Behind the top of a filling machine's upright head sits a motor with a brake, 42 mm square and 53 long, which needs an enclosure against splashes and fingers; 150 are needed a year. Measured from the head's top end, its centre line and its flat back, which is 95 mm wide, the motor hangs from 26 to 79 mm down with its axis up to 25.2 mm behind the back, and its plugs reach 37 mm to one side. A cap on top has M3 screws 43.5 mm to each side and 45 behind, a flat lid closes the bottom, and a cable chain's bracket is held by two M4 screws, 34 and 45 mm down and 25 to the side away from the plugs; three cables of 3 to 5 mm leave 14 mm down on the plug side, and the fixed bridge passes 86.5 mm below the top. The carriage that bears the head rises to 84 mm below the top, and reaches 21 mm behind the back.

The enclosure has the same section from top to bottom and is open only toward the head: an extruded channel. Sawn pieces of 6063 profile need no folding or welding, and aluminium carries off the motor's heat.

It is 95 mm wide, flush with the head, and 49 deep. With a 2.5 mm wall its inside is 46.5 mm deep; the motor reaches 25.2 + 21 = 46.2 at its rearmost. The length is 80 mm, 1 mm past the brake, which leaves 4 mm above the carriage for the lid, and 6.5 mm above the bridge for the lid and its screws, which sit behind the carriage.

A solid boss runs down each rear corner. Tapped M3 at both ends, the bosses take the cap's screws above and the lid's below, so there are no separate brackets.

The back has a 16 mm hole for a cable grommet, 14 mm down and 29 to the plug side, and two 4.5 mm holes for the chain's bracket. Both sides are finely grooved.

The model, in CadQuery:

```python
"""Motor housing.

x runs up from the middle of the head, whose top end is at x = 136, y from its centre line to the plug side,
and z forward from its flat back, so that the housing lies at negative z.
"""

import cadquery as cq

PITCH = {3: 0.5, 4: 0.7, 5: 0.8, 6: 1.0, 8: 1.25}
CLEAR = {3: 3.4, 4: 4.5, 5: 5.5, 6: 6.6}
Z_LENGTH = 272
Z_WIDTH = 95
Z_END = Z_LENGTH / 2
HOUSING_D, HOUSING_L, HOUSING_WALL = 49, 80, 2.5
HOUSING_PORTS = [(s * 43.5, 4 - HOUSING_D) for s in (-1, 1)]
GROMMET_AT = (122, 29)
SHELF_HOLES = [(91, -25), (102, -25)]


def drill(plane, points, d, depth):
    """Cylinders to cut from these points; a negative depth runs against the plane's normal."""
    return plane.pushPoints(points).circle(d / 2).extrude(depth)


def tap(plane, points, way, d, depth):
    """Blind threads, with the tap drill three pitches deeper."""
    thread = drill(plane, points, d, way * depth)
    return thread.union(drill(plane, points, d - PITCH[d], way * (depth + 3 * PITCH[d])))


def symmetric(half):
    """An outline from its half at positive x."""
    return [*half, *[(-p[0], *p[1:]) for p in reversed(half)]]


def housing_section():
    """Channel with a screw boss in each corner and grooved sides; a third number rounds that corner."""
    out, wall, back = Z_WIDTH / 2, HOUSING_WALL, -HOUSING_D
    grooves = [p for z in (-27, -12) for p in ((out, z), (out - 0.6, z + 0.6), (out, z + 1.2))]
    return symmetric([
        (out, back, 1),
        *grooves,
        (out, 0),
        (out - wall, 0),
        (out - wall, back + 8, 1),
        (out - 8, back + 8, 2),
        (out - 8, back + wall, 0.5),
    ])


top_end = cq.Workplane("YZ", origin=(Z_END, 0, 0))
low_end = cq.Workplane("YZ", origin=(Z_END - HOUSING_L, 0, 0))
back_face = cq.Workplane("XY", origin=(0, 0, -HOUSING_D))

corners = housing_section()
housing = low_end.polyline([c[:2] for c in corners]).close().extrude(HOUSING_L)
for y, z, radius in (c for c in corners if len(c) == 3):
    middle = (Z_END - HOUSING_L / 2, y, z)
    housing = housing.edges(cq.selectors.NearestToPointSelector(middle)).fillet(radius)

housing = (
    housing
    .cut(tap(top_end, HOUSING_PORTS, -1, 3, 9))
    .cut(tap(low_end, HOUSING_PORTS, 1, 3, 8))
    .cut(drill(back_face, [GROMMET_AT], 16, HOUSING_WALL))
    .cut(drill(back_face, SHELF_HOLES, CLEAR[4], HOUSING_WALL))
)

result = housing
```
